We need a cover for the underside of the robot's base. It closes the wiring space and carries the terminal block and the earth connection.

Datum: the base's axis and its table face. The cover lies in a recess Ø97.5 and 3.3 mm deep, and nothing may stand below the table face. Four M3 threads in the base lie on Ø88 at 45°, 135°, 225° and 315°. An O-ring of 77 mm bore and 2 mm cord, in a groove 1.55 mm deep above the recess floor, must be pressed evenly.

On the inside, the terminal block is held by M3 screws at x 14, y ±15, and the earth lug by one at x 14, y 24. Those screws can't be reached from below once it is closed. The block takes the push of plugs. The cover must conduct. Splashes reach the table. 3,000 a year.

Conducting, stiff enough for an O-ring and deep enough for threads: a flat disc of 3 mm galvanised steel does all three, laser cut with no tooling.

It is Ø97, which leaves 0.25 mm all round in the recess. At 3 mm thick it lies 0.3 mm inside the table face, so the base still stands on its own rim. The four outer holes are Ø3.4 and countersunk from below to Ø5.8, which sinks the screw heads flush.

The three inner holes are tapped M3 straight through the plate. That gives 3 / 0.5 = 6 turns of thread, and no nuts are needed on the hidden side. The two terminal screws get thread locker, which also seals their threads. The earth screw stays dry for contact, so its thread alone would let splashes creep in past the O-ring. Once it is tight, its end is therefore sealed from below with a drop of neutral-curing silicone, which doesn't attack the zinc, wiped flush with the plate. The screw is an M3x4: through 0.8 mm of lug and 0.4 mm of toothed washer it ends 3 + 0.8 + 0.4 - 4 = 0.2 mm inside the outer face, which leaves room for the drop. After cutting, the burrs are taken off at the edges only. The disc is not tumbled, as that would also wear off the zinc, which is only about 0.02 mm thick.

CAD program (FreeCAD, mm):

```python
"""Base cover. z = 0 is its outer face, 0.3 above the base's table face; +z points into the base."""

import math
import FreeCAD as App
import Part
from FreeCAD import Vector

CLEARANCE = {2.5: 2.9, 3: 3.4, 4: 4.5, 6: 6.6}
SUNK_HEAD = {3: 5.6, 4: 7.5}  # DIN 965 with Torx T10 and T20


def circle(diameter, angles):
    """Points on a bolt circle."""
    return [(diameter / 2 * math.cos(math.radians(a)), diameter / 2 * math.sin(math.radians(a))) for a in angles]


def spread(count, start=0):
    return [start + 360 * k / count for k in range(count)]


COVER_D = 97
COVER = 3
COVER_SCREWS = circle(88, spread(4, 45))
TERMINAL_X = 14
EARTH_AT, *TERMINAL_SCREWS = [(TERMINAL_X, y) for y in (24, -15, 15)]  # on the cover


def holes(points, d, z0, z1):
    return [Part.makeCylinder(d / 2, z1 - z0, Vector(x, y, z0)) for x, y in points]


cover = Part.makeCylinder(COVER_D / 2, COVER)
cover = cover.cut(holes(COVER_SCREWS, CLEARANCE[3], 0, COVER))
cover = cover.cut([
    Part.makeCone((SUNK_HEAD[3] + 0.2) / 2, 1 / 2, (SUNK_HEAD[3] - 0.8) / 2, Vector(x, y, 0))
    for x, y in COVER_SCREWS
])
cover = cover.cut(holes([EARTH_AT, *TERMINAL_SCREWS], 3, 0, COVER))  # M3 right through; the earth screw's end is sealed from below with silicone

result = cover
Part.show(result)
```
